A removable cover closes the upper port edge of a flooded underwater hull, just behind a thruster's bay, and bears only wash and knocks. In mm to port, aft and up from midships on the ground, it runs from −397 to the next cover at −160 aft, follows the hull's corners at (340, 270), (319, 286) and (285, 292) and meets the deck's edge at 195 and a side wall whose top is at 262; the bay takes all that lies both forward of −300 and outboard of 247, save a corner cut off from (247, −330) to (277, −300), and the hull's end there must be closed from 70 up, in front of a foam block that fills 247 to 323 to port, −296 to −248 aft and 138 to 236 up. M5 threads wait in the deck's ledge at (214, −345, 288) and in a rib at (303, −239, 273), and a lifting eye 32 long must rise past the seam at (261, −160); 12 a year, painted to match.

Slopes, a bevelled corner and a closed end make this a sculpted shell, and 12 a year rule out a mould. It is sintered in PA12 and painted. At 237 mm long it fits the sintering bed.

The wall is 4 mm, enough for a cover that carries no structure. Forward of the bay's edge only a narrow strip remains on the deck's ledge. At the bay the shell turns down and closes the hull's end to its lower edge.

The ledge lies 4 mm below the surface, so a countersunk screw holds the cover flush there. The rib is lower, and an 18 mm boss reaches down to it with the screw's head seated 8 mm below the deck's level. Both screws are reached from above, and the cover then lifts straight off for service. A floor at the foot of its closed end, reaching 12 mm aft of the end wall to −284, would catch under the foam block. So there is none behind the wall out to 325 to port, 2 mm past the foam, and the wall runs straight down to 70. It is 3.5 mm thick there, which leaves 0.5 mm to the foam as the cover slides past; the hull is flooded, so the gap left underneath does no harm.

Half of the lifting eye's pocket, 30 × 36 mm in all with 2.5 mm walls, is formed at the rear seam. Shallow grooves run along and across the surface.

The model, in build123d:

```python
"""Front shoulder port. The front (0), middle (1) or rear (2) cover."""

from collections import namedtuple
from functools import cache
from build123d import *

Z_BELLY, Z_DECK, HALF_WIDTH = 70, 292, 340
NOSE_Y, SHOULDER_Y, STERN_SEAM, STERN_Y = -548, 300, 530, 554
PLATE = 15
SKIN = 4
SEAM = 0.5
Z_CEILING = Z_DECK - PLATE
BILGE_X, BILGE_Z = 305, 105
HULL_SIDE = [(BILGE_X, Z_BELLY), (HALF_WIDTH, BILGE_Z), (HALF_WIDTH, 270), (319, 286), (285, Z_DECK)]
SHOULDER_BEVEL, NOTCH_CORNER, STERN_SLOPE = 8, 30, (35, 22)
DECK_X = 195
DECK_TAIL_X = 210
SHOULDER_SEAMS = (-397, -160, 200, STERN_SEAM)  # three covers a side fit the sintering bed
WALL_Y, WALL_TOP = 284, 262
FOOT_X, FOOT_Y = 325, -296.5  # the front end has no floor behind its wall out to here, and so lifts past the foam with 0.5 to spare
LIFT_X, LIFT_POCKET, LIFT_POCKET_FOOT = 267, (30, 36, 9), 278
LIFT_Y = {1: (-160, 197), -1: (-80, 197)}
GRIP_AT = (-268, -225)
GRIP_POCKET = (36, 114, 14)
GRIP_BAR_X = -278
GRIP_Z = 277
GRIP_WALL_FOOT = 241
GRIP_POST = (12, 9)
GRIP_SPAN = 106
GRIP_POST_Y = [GRIP_AT[1] + k * GRIP_SPAN / 2 for k in (-1, 1)]
COVER_SCREWS = [(214, -345), (212, -148), (212, 188)]
RIB_SCREW_X, STERN_SCREW_X = 303, 204
GROOVE = (2, 0.8)
SHOULDER_LINE = (281, 262)
SHOULDER_CROSS_Y = (-200, 165)
SCREW_RECESS = (28, 22, 4, 1.5)
FRAME_X = 232
FRAME_OUT = FRAME_X + PLATE
FRAME_REAR_TOP = 265
BULKHEAD_Y = {-1: -520.5, 1: 517.5}
RIB_Y = 239
RIB_TOP = 273
CLEARANCE = {3: 3.4, 4: 4.5, 5: 5.5, 6: 6.6, 8: 9}
X, Y, Z = Vector(1, 0, 0), Vector(0, 1, 0), Vector(0, 0, 1)
ON_FACE = (Align.CENTER, Align.CENTER, Align.MIN)


def both_sides(points):
    """A half outline, given from bottom to top, with its mirror image."""
    return [*points, *[(-p[0], *p[1:]) for p in reversed(points)]]


def outline(points, mode=Mode.ADD):
    """A polygon in the open sketch; a third number rounds that corner."""
    face = Face(Wire.make_polygon([p[:2] for p in points]))
    for x, y, r in (p for p in points if len(p) == 3):
        face = face.fillet_2d(r, [face.vertices().sort_by_distance((x, y, 0))[0]])
    add(face, mode=mode)


def inset(points, by):
    """A convex polygon, given anticlockwise, with every edge moved inward."""
    moved = []
    for before, here, after in zip([points[-1], *points], points, [*points[1:], points[0]]):
        a, b = (Z.cross(Vector(q) - Vector(p)).normalized() for p, q in ((before, here), (here, after)))
        moved.append(tuple(Vector(here) + (a + b) * (by / (1 + a.dot(b))))[:2])
    return moved


def prism(points, plane, start, stop, mode=Mode.ADD):
    with BuildSketch(plane.offset(start)) as sketch:
        outline(points)
    extrude(sketch.sketch, amount=stop - start, dir=plane.z_dir, mode=mode)


def pad(size, at, plane, start, stop, mode=Mode.ADD, grow=0):
    """A rounded rectangle (length, width, corner), raised or sunk."""
    with BuildSketch(plane.offset(start)) as sketch:
        with Locations(at):
            RectangleRounded(size[0] + 2 * grow, size[1] + 2 * grow, size[2] + grow)
    extrude(sketch.sketch, amount=stop - start, dir=plane.z_dir, mode=mode)


def slot(size, at, plane, start, stop, mode=Mode.ADD, grow=0, rotation=0):
    with BuildSketch(plane.offset(start)) as sketch:
        with Locations(at):
            SlotOverall(size[0] + 2 * grow, size[1] + 2 * grow, rotation=rotation)
    extrude(sketch.sketch, amount=stop - start, dir=plane.z_dir, mode=mode)


def boss(d, at, way, length, mode=Mode.ADD):
    with Locations(Plane(at, z_dir=way)):
        Cylinder(d / 2, length, align=ON_FACE, mode=mode)


def block(xs, ys, zs, mode=Mode.ADD):
    with Locations((min(xs), min(ys), min(zs))):
        Box(*(abs(b - a) for a, b in (xs, ys, zs)), align=Align.MIN, mode=mode)


Drilling = namedtuple("Drilling", "use at way d depth through thread reach head sink ream")
DRILLED = []  # the hole table of the piece that was built last


def drilled(use, spots, way, d, depth, through=True, thread=0, reach=0, head=None, sink=0, ream=False):
    """Holes of diameter d, with a thread that is reach deep, a counterbore (diameter, depth) or a countersink."""
    mouth = [(head[0] / 2, 0), (head[0] / 2, -head[1]), (d / 2, -head[1])] if head else [(sink / 2, 0), (d / 2, (d - sink) / 2)] if sink else [(d / 2, 0)]
    if thread:
        mouth = [(thread / 2, 0), (thread / 2, -reach)] + [(d / 2, -reach)] * (not through)
    foot = [(d / 2, -depth)] * (not (thread and through)) + [(0, -depth - (0 if through else 0.3 * d))]
    tool = Solid.revolve(Face(Wire.make_polygon([(r, 0, z) for r, z in [(0, 0), *mouth, *foot]])), 360, Axis.Z)
    with Locations(*[Plane(at, z_dir=-way) for at in spots]):
        add(tool, mode=Mode.SUBTRACT)
    DRILLED.extend(Drilling(use, Vector(at), way, d, depth, through, thread, reach, head, sink, ream) for at in spots)


def cleared(use, size, spots, way, depth, head=None, sunk=False):
    drilled(use, spots, way, CLEARANCE[size], depth, head=head, sink=2.24 * size * sunk)


ACROSS = Plane(origin=(0, 0, 0), x_dir=X, z_dir=-Y)  # sketches of (x, z); its offsets run forward
ALONG = Plane.YZ  # sketches of (y, z); its offsets run to port


def notch_outline(end, dx, dy, dc):
    """The corner that a cage stands in, with its inner wall, end wall and corner facet moved into the hull."""
    x, y, corner = FRAME_OUT - dx, SHOULDER_Y - dy, FRAME_OUT + SHOULDER_Y + NOTCH_CORNER - dc
    return [(x, end * 600), (x, end * (corner - x)), (corner - y, end * y), (400, end * y), (400, end * 600)]


@cache
def hull_side(wall):
    """The port side of the hull from nose to stern, less a wall."""
    section, mitre = inset(both_sides(HULL_SIDE), wall), wall * 1.4
    with BuildPart() as body:
        for y, bevel in ((wall - SHOULDER_Y, 1), (wall + SHOULDER_BEVEL - SHOULDER_Y, 0), (SHOULDER_Y - SHOULDER_BEVEL - wall, 0), (SHOULDER_Y - wall, 1)):
            with BuildSketch(ACROSS.offset(y)):
                outline(inset(section, bevel * SHOULDER_BEVEL))
        loft(ruled=True)
        block((0, FRAME_OUT + NOTCH_CORNER), (NOSE_Y, STERN_Y), (Z_BELLY + wall, Z_DECK - wall))
        for end, (dx, drop), dy, dc in ((-1, (SHOULDER_BEVEL, SHOULDER_BEVEL), SHOULDER_BEVEL, 11), (1, STERN_SLOPE, SHOULDER_BEVEL, 32)):
            for z, k in ((0, 0), (Z_DECK - drop - wall, 0), (Z_DECK - wall, 1)):
                with BuildSketch(Plane.XY.offset(z)):
                    outline(notch_outline(end, wall + k * dx, wall + k * dy, mitre + k * dc))
            loft(ruled=True, mode=Mode.SUBTRACT)
        split(bisect_by=ALONG.offset(DECK_X - wall))
    return body.part


@cache
def shoulder_skin(side):
    """All three covers of one side in one, drawn to port."""
    with BuildPart() as skin:
        add(hull_side(0))
        add(hull_side(SKIN), mode=Mode.SUBTRACT)
        block((0, 400), (-WALL_Y, WALL_Y), (0, WALL_TOP), Mode.SUBTRACT)
        # the front end's floor goes, and its wall runs straight down in place of the bevel
        block((0, FOOT_X), (FOOT_Y, 0), (0, WALL_TOP), Mode.SUBTRACT)
        foot = [(FRAME_OUT + NOTCH_CORNER, Z_BELLY), (BILGE_X, Z_BELLY), (FOOT_X, Z_BELLY + FOOT_X - BILGE_X), (FOOT_X, BILGE_Z), (FRAME_OUT + NOTCH_CORNER, BILGE_Z)]
        prism(foot, ACROSS, -FOOT_Y, SHOULDER_Y)
        pockets = [(LIFT_POCKET, (LIFT_X, y), LIFT_POCKET_FOOT) for y in LIFT_Y[side]]
        if side < 0:
            pockets.append((GRIP_POCKET, (-GRIP_AT[0], GRIP_AT[1]), GRIP_WALL_FOOT))
        for size, at, foot in pockets:
            pad(size, at, Plane.XY, foot, Z_DECK - 2, grow=2.5)
            pad(size, at, Plane.XY, foot, Z_DECK, Mode.SUBTRACT)
        for y in GRIP_POST_Y * (side < 0):
            block((FRAME_OUT, -GRIP_BAR_X + GRIP_POST[1] + 2), (y - GRIP_POST[0] / 2 - 1, y + GRIP_POST[0] / 2 + 1), (GRIP_WALL_FOOT, GRIP_Z + GRIP_POST[1] + 1), Mode.SUBTRACT)
        slot((2 * SHOULDER_LINE[1], GROOVE[0]), (SHOULDER_LINE[0], 0), Plane.XY, Z_DECK - GROOVE[1], Z_DECK, Mode.SUBTRACT, rotation=90)
        with BuildPart(mode=Mode.PRIVATE) as lines:
            for y in SHOULDER_CROSS_Y:
                block((HULL_SIDE[-1][0] + 5, 400), (y - GROOVE[0] / 2, y + GROOVE[0] / 2), (WALL_TOP, Z_DECK))
            add(hull_side(GROOVE[1]), mode=Mode.SUBTRACT)
        add(lines.part, mode=Mode.SUBTRACT)
        edge, crown = (Vector(x, 0, z) for x, z in HULL_SIDE[-2:])
        slope = Plane(crown + (edge - crown) * (RIB_SCREW_X - crown.X) / (edge.X - crown.X), x_dir=Y, z_dir=(edge - crown).cross(Y))
        for end in (-1, 1):
            boss(18, (RIB_SCREW_X, end * RIB_Y, RIB_TOP), Z, 13)
            pad(SCREW_RECESS[:3], (end * RIB_Y, 0), slope, -SCREW_RECESS[3], 1, Mode.SUBTRACT)
            cleared("rib screw", 5, [(RIB_SCREW_X, end * RIB_Y, Z_DECK)], -Z, Z_DECK - RIB_TOP, head=(13, 8))
        cleared("deck screws", 5, [(x, y, Z_DECK) for x, y in [*COVER_SCREWS, (STERN_SCREW_X, BULKHEAD_Y[1])]], -Z, SKIN, sunk=True)
        block((0, FRAME_OUT), (NOSE_Y, STERN_Y), (0, FRAME_REAR_TOP + 0.3), Mode.SUBTRACT)
        block((0, FRAME_OUT), (NOSE_Y, WALL_Y + 2), (0, Z_CEILING + 0.3), Mode.SUBTRACT)
        block((0, FRAME_OUT), (NOSE_Y, SHOULDER_SEAMS[0] + 5), (0, Z_CEILING + 3), Mode.SUBTRACT)
        block((0, DECK_TAIL_X + SEAM), (NOSE_Y, STERN_Y), (0, Z_DECK - SKIN), Mode.SUBTRACT)
    return skin.part


side = 1
part = 0

with BuildPart() as cover:
    add(shoulder_skin(side))
    block((0, 400), (SHOULDER_SEAMS[part] + SEAM / 2, SHOULDER_SEAMS[part + 1] - SEAM / 2), (0, 400), Mode.INTERSECT)
    if side < 0:
        mirror(about=Plane.YZ, mode=Mode.REPLACE)

result = cover.part
```
